This is one half of a prosthetic thumb's body, 300 a year, closed at the mid-plane by a mirrored half, and together they enclose a drive that pulls toward the thumb's root with 280 N. From the root pivot's axis, the drive's housing runs from 19 to 46 mm ahead, 9.8 mm wide and from 31 mm on 14 mm wide, between 6.1 and 15.1 mm below; its 10 mm motor lies 0.9 mm below from 13 to 43 mm, on a plate of the housing, 9.8 mm wide, that rises to 4 mm above the axis from 43 to 46 mm. Its 13.6 mm gear wheel lies 10.3 mm below from 48 to 51 mm, with a 6.8 mm pinion above it in line with the motor, and an 8 mm thrust bearing in line with the wheel stands out of the housing to 47 mm. A bracket at the root and the thumb's tip, both 10.2 mm wide, turn on 3.5 mm pivots with 18 mm between their heads, the second 61 mm ahead and 7 mm below; links run along both sides out to 6.7 mm from the mid-plane, and the cuff of a rubber bellows, which folds round the root, grips the outside from 22 to 26 mm.

The drive needs a nest that fits all round, and moulding gives that without screws. I use glass-filled nylon, with 0.7 degrees of draft on the pockets, and ream both pivot holes afterwards.

The nest leaves 0.2 mm beside the narrow part of the housing. Where the housing widens, its shoulder bears on the shell over about 1.9 x 9 mm, so half of the 280 N gives 8 MPa.

The pocket reaches 7.3 mm from the seam, enough for the links. As the shell is up to 11 mm deep, at most 3.7 mm of wall remains there. Five grip grooves, 1.1 mm deep, take some of it. The outer wall is thinnest at the seam under the gear wheel: the wheel's room reaches 17.5 mm below the root pivot's axis and the skin lies at about 18.5 mm, which leaves 1 mm. Inside, only 0.8 mm at the seam parts the pinion's room, which ends 51.7 mm ahead of that axis, from the notch in the back, which starts at 52.5 mm.

Beside the narrow part of the housing a full wall would be 11 - 5.1 = 5.9 mm thick, too much for glass-filled nylon: it would sink and leave voids. So it is hollowed out from the seam as deep as the links' pocket, which leaves at most 3.7 mm, and 3 mm in the cuff's groove. A 2 mm rib across the housing's root end and another along its foot keep the nest's fit; from the first rib toward the root, the wall below the link's lane is cut to the same depth. Behind the housing's shoulder 3 mm are left. Half of the 280 N presses on them 1.25 mm above the hollow's floor and bends them at 140 x 1.25 / (9 x 3 x 3 / 6) = 13 MPa, which this nylon bears easily.

Above the link's lane, beside the motor, a full wall would be 10.1 - 4.8 = 5.3 mm thick. There the hollow reaches 7 mm from the seam and leaves 10.1 - 7 = 3.1 mm halfway up, but only 9.1 - 7 = 2.1 mm at its upper edge in the cuff's groove. A 2 mm rib in line with the one beside the housing, and the full wall from 42 mm on, keep the motor's fit. Beside the pinion, which needs no such fit, that wall is still 9.3 - 3.4 = 5.9 mm thick and may sink. Before the mould is made, it must be hollowed out there to about 3 mm too; the model doesn't have this hollow yet.

At both ends the shell forms a fork cheek 5.3 mm from the seam, 0.2 mm clear of bracket and tip. The pivots' heads sit in recesses 9 mm from the seam. A groove 0.7 mm deep holds the rubber cuff.

The model, in build123d:

```python
"""Inner thumb shell."""

import functools
import math
from bisect import bisect
from itertools import accumulate
from build123d import *

THUMB_ROWS = [(-7, -10, 10, -13, 8, 4), (8, -10.5, 10.5, -18, 7, 3.4), (23, -11, 11, -19, 7, 2.8), (40, -11, 11, -19, 6, 3),
              (51, -10, 10, -18.5, 5, 3), (59, -9.5, 9.5, -16, 2.5, 3.6), (68, -9.5, 9.5, -14, 0, 4)]
FINGER_W = 14
CHEEK_T = 1.7
FORK_W = FINGER_W - 2 * CHEEK_T
PIVOT_D = 3.5
MODULE = 0.4
PINION_TEETH = 15
WHEEL_TEETH = 32
SCREW_Z, FOOT_Z, BARREL_TOP = -7, -11.8, -2.8
MOTOR_Z = SCREW_Z + MODULE * (PINION_TEETH + WHEEL_TEETH) / 2
MOTOR_D = 10
HOUSING_BACK = -46
BARREL_W = 9.8
EAR_FRONT = -31
THRUST_D = 8
GEAR_X = -51
THUMB_JOINT, THUMB_SCREW_Z, THUMB_W, THUMB_ROOM = (61, -7), -10.3, 18, 14.6
NEST_PLAY = 0.2
NEST_RIB = 2  # left between the hollows beside the nest, to hold the drive
THUMB_EYE_R, THUMB_FORK, THUMB_WAIST = 5.5, 19, (12, -11.5)  # the cheeks are cut back to this waist, where the bellows folds
THUMB_GROOVES = [(29, 12), (33, 14), (37, 13), (41, 11), (45, 6)]  # x, length
CUFF_FROM = 22
CUFF_TO = 26
CUFF_GROOVE = 0.7
THUMB_NOTCH_D = 6
DRAFT, SHUT_DRAFT = 0.7, 3  # of moulded walls, and of those at which the mould's halves shut


def section(x, y0, y1, z0, z1, n, mid, side=0):
    """The outline across X at x: y0 to y1 wide at height mid, z0 to z1 high. n: 2 an ellipse, 6 nearly square; (above, below) if they differ."""
    y, half, edges = (y0 + y1) / 2, (y1 - y0) / 2, []
    for high, power in zip((z1 - mid, z0 - mid), n if isinstance(n, tuple) else (n, n)):
        turns = [k * math.pi / 400 for k in range(401)]
        rise = [abs(math.sin(t)) ** (2 / power) if 0 < k < 400 else 0 for k, t in enumerate(turns)]
        fine = [Vector(x, y + half * math.copysign(abs(math.cos(t)) ** (2 / power), math.cos(t)), mid + high * r) for t, r in zip(turns, rise)]
        run = [0, *accumulate((b - a).length for a, b in zip(fine, fine[1:]))]
        spots = [(bisect(run, s := run[-1] * k / 12) - 1, s) for k in range(1, 12)]
        points = [fine[0], *(fine[i] + (fine[i + 1] - fine[i]) * ((s - run[i]) / (run[i + 1] - run[i])) for i, s in spots), fine[-1]]
        ways = [Vector(0, 0, sign * high).normalized() * (run[-1] / 12) for sign in (1, -1)]
        edges.append(Edge.make_spline(points, ways, parameters=list(range(13)), scale=False))
    return Wire([edges[side < 0], Edge.make_line((x, y0, mid), (x, y1, mid))] if side else edges)


def dome(row, depth):
    """Rows that round the end of a body off over depth."""
    x, y0, y1, z0, z1, n, mid = row
    y = (y0 + y1) / 2
    return [(x - depth * (1 - math.sqrt(1 - f * f)), y + (y0 - y) * f, y + (y1 - y) * f, mid + (z0 - mid) * f, mid + (z1 - mid) * f, n, mid)
            for f in (1, 0.99, 0.97, 0.93, 0.87, 0.8, 0.7, 0.6, 0.5, 0.4, 0.3, 0.2, 0.12)]


def even(rows, count=22):
    """Rows at even steps, on curves that pass through the given ones and never overshoot them."""
    flat = [(*r[:5], *(r[5] if isinstance(r[5], tuple) else (r[5], r[5])), r[6]) for r in rows]
    steps = [math.hypot(b[0] - a[0], max(abs(v - u) for u, v in zip(a[1:5], b[1:5]))) for a, b in zip(flat, flat[1:])]
    rates = [[(v - u) / h for u, v in zip(a, b)] for a, b, h in zip(flat, flat[1:], steps)]
    slopes = [rates[0], *([2 * p * q / (p + q) if p * q > 0 else 0 for p, q in zip(a, b)] for a, b in zip(rates, rates[1:])), rates[-1]]
    out = []
    for i in range(count):
        s, k = i * sum(steps) / (count - 1), 0
        while k < len(steps) - 1 and s > steps[k]:
            s, k = s - steps[k], k + 1
        t, h = s / steps[k], steps[k]
        r = [(1 + 2 * t) * (1 - t) ** 2 * a + t * (1 - t) ** 2 * h * p + t * t * (3 - 2 * t) * b + t * t * (t - 1) * h * q
             for a, b, p, q in zip(flat[k], flat[k + 1], slopes[k], slopes[k + 1])]
        out.append((*r[:5], (r[5], r[6]), r[7]))
    return out


def body(rows, wall=0.0, round_end=0, side=0):
    """A smooth solid along X through rows. With wall: the room inside it. side: 1 or -1 for what lies above or below the widest line."""
    rows = [(*r[:6], r[6] if len(r) > 6 else (r[3] + r[4]) / 2) for r in rows]
    if wall:
        near = [(rows[max(k - 1, 0)], rows[min(k + 1, len(rows) - 1)]) for k in range(len(rows))]
        rows = [(r[0], *(r[i] + wall * math.hypot(1, (b[i] - a[i]) / (b[0] - a[0])) * (1 if i % 2 else -1) for i in range(1, 5)), r[5], r[6] - side)
                for r, (a, b) in zip(rows, near)]
        rows = [(rows[0][0] - 1, *rows[0][1:]), *rows[1:-1], (rows[-1][0] + (-wall if round_end else 1), *rows[-1][1:])]
    if round_end:
        rows = rows[:-1] + dome(rows[-1], round_end - wall)
    return Solid.make_loft([section(*r, side) for r in even(rows)])


def polar(r, angle, origin=(0, 0)):
    return origin[0] + r * math.cos(math.radians(angle)), origin[1] + r * math.sin(math.radians(angle))


def rod_x(d, x0, x1, y=0, z=0):
    return Solid.make_cylinder(d / 2, x1 - x0, Plane((x0, y, z), z_dir=(1, 0, 0)))


def rod_y(d, centre, y0=-20, y1=20):
    return Solid.make_cylinder(d / 2, y1 - y0, Plane((centre[0], y0, centre[1]), z_dir=(0, 1, 0)))


def rod_z(d, z0, z1, centre=(0, 0)):
    return Solid.make_cylinder(d / 2, z1 - z0, Plane((*centre, z0)))


def quarters(wire):
    return Wire([edge.trim(*part) for edge in wire.edges() for part in ((0, 0.5), (0.5, 1))])


def quartered(wires):
    """A loft through outlines of four edges each, which cannot twist."""
    return Solid.make_loft([quarters(wire) for wire in wires])


def cuff_section(x, grow):
    _, y0, y1, z0, z1, n = THUMB_ROWS[2]
    return section(x, y0 - grow, y1 + grow, z0 - grow, z1 + grow, n, (z0 + z1) / 2)


def side_pocket(depth, *corners, angle=DRAFT):
    """A drafted pocket in the inner thumb shell, from the corners (x, z) of its floor out through the seam."""
    with BuildPart() as pocket:
        with BuildSketch(Plane.XZ.offset(depth)):
            Polygon(*corners, align=None)
        extrude(amount=-depth - 1, taper=-angle)
    return pocket.part


def side_slot(depth, x0, x1, z0=-25, z1=15):
    return side_pocket(depth, (x0, z0), (x1, z0), (x1, z1), (x0, z1))


@functools.cache
def thumb_outside():
    (jx, jz), eye = THUMB_JOINT, THUMB_EYE_R
    with BuildPart() as grooves:
        with BuildSketch(Plane.XZ):
            for x, length in THUMB_GROOVES:
                with Locations((x, -6)):
                    SlotOverall(length, 2.4, rotation=90)
        extrude(amount=15)
        add(body(THUMB_ROWS, 1.1), mode=Mode.SUBTRACT)
    with BuildPart() as cuff:
        with BuildSketch(Plane.XZ):
            with Locations(((CUFF_FROM + CUFF_TO) / 2, 0)):
                Rectangle(CUFF_TO - CUFF_FROM, 50)
        extrude(amount=15, taper=-DRAFT)
        add(quartered([cuff_section(x, -CUFF_GROOVE) for x in (CUFF_FROM - 1, CUFF_TO + 1)]), mode=Mode.SUBTRACT)
    with BuildPart() as outside:
        with BuildSketch(Plane.XZ):
            with BuildLine():
                root = ThreePointArc(*[polar(eye, angle) for angle in (110, 180, -120)])
                end = ThreePointArc(*[polar(eye, angle, THUMB_JOINT) for angle in (-50, 0, 40)])
                Polyline(root @ 1, THUMB_WAIST, (THUMB_FORK + 0.5, -14), (THUMB_FORK + 0.5, -21), (52, -21), end @ 0)
                Polyline(end @ 1, (55, 9), (10, 9), root @ 0)
            make_face()
        extrude(amount=15, dir=(0, -1, 0), taper=SHUT_DRAFT)
        add(body(THUMB_ROWS), mode=Mode.INTERSECT)
        add([grooves.part, cuff.part, *[rod_y(5.6, centre, -20, -THUMB_W / 2) for centre in ((0, 0), THUMB_JOINT)]], mode=Mode.SUBTRACT)
    return outside.part


@functools.cache
def thumb_room():
    (jx, jz), wall, lower = THUMB_JOINT, THUMB_ROOM / 2, THUMB_SCREW_Z - SCREW_Z
    back, gears, foot, motor = NEST_PLAY / 2 - HOUSING_BACK, 0.6 - GEAR_X, FOOT_Z - NEST_PLAY + lower, MOTOR_Z + lower
    with BuildPart() as room:
        add(side_pocket(wall, (-9, -22), (THUMB_FORK, -22), (THUMB_FORK, -6.7), (jx - 7, jz + 2.7), (jx, jz + 2.8), (jx + 9, jz + 1.2), (jx + 9, 10), (jx - 5.5, 10),
                        (jx - 5.5, 0.5), (6, -1.3), (-9, -1.3)))  # lane of the link on this side
        add(side_pocket(FORK_W / 2, (-10, -23), (THUMB_FORK, -23), (THUMB_FORK, -3), (10, -3), (10, 11), (-10, 11)))  # forks for the bracket and the tip
        add(side_pocket(FORK_W / 2, (jx - 6.5, -23), (jx + 10, -23), (jx + 10, jz + 4), (jx - 5.5, jz + 4)))
        add(side_slot(BARREL_W / 2 + NEST_PLAY, 16, back, foot, motor - 2))  # the drive's nest
        add(side_slot(wall, -EAR_FRONT - NEST_PLAY / 2, back, foot, BARREL_TOP + 3 + lower))
        add(side_slot(wall, THUMB_FORK + NEST_RIB, -EAR_FRONT - 3.1, foot + NEST_RIB, -5))  # hollow beside the housing, up to 3 mm from its shoulder
        for x0, x1 in ((8, THUMB_FORK), (THUMB_FORK + NEST_RIB, 42)):  # hollows beside the motor, above the link's lane
            add(side_slot(7, x0, x1, -2, 2))
        add(side_slot(FORK_W / 2, back - 1, gears, THUMB_SCREW_Z + 3, motor))
        for d, x0, x1, z in ((MOTOR_D + 2 * NEST_PLAY, 8, back, motor), (MODULE * (WHEEL_TEETH + 2) + 0.8, 1.4 - HOUSING_BACK, gears, THUMB_SCREW_Z),
                             (THRUST_D + 1, back - 1, gears - 1, THUMB_SCREW_Z), (MODULE * (PINION_TEETH + 2) + 1, back - 1, gears, motor)):
            add(rod_x(d, x0 - 1, x1 + 1, z=z) & side_slot(wall + 1, x0, x1))
        add(rod_z(THUMB_NOTCH_D, -1, 9, (jx - 5.5, 0)))
    return room.part


with BuildPart() as shell:
    add(thumb_outside())
    add(thumb_room(), mode=Mode.SUBTRACT)
    add([rod_y(PIVOT_D, centre) for centre in ((0, 0), THUMB_JOINT)], mode=Mode.SUBTRACT)

result = shell.part
```
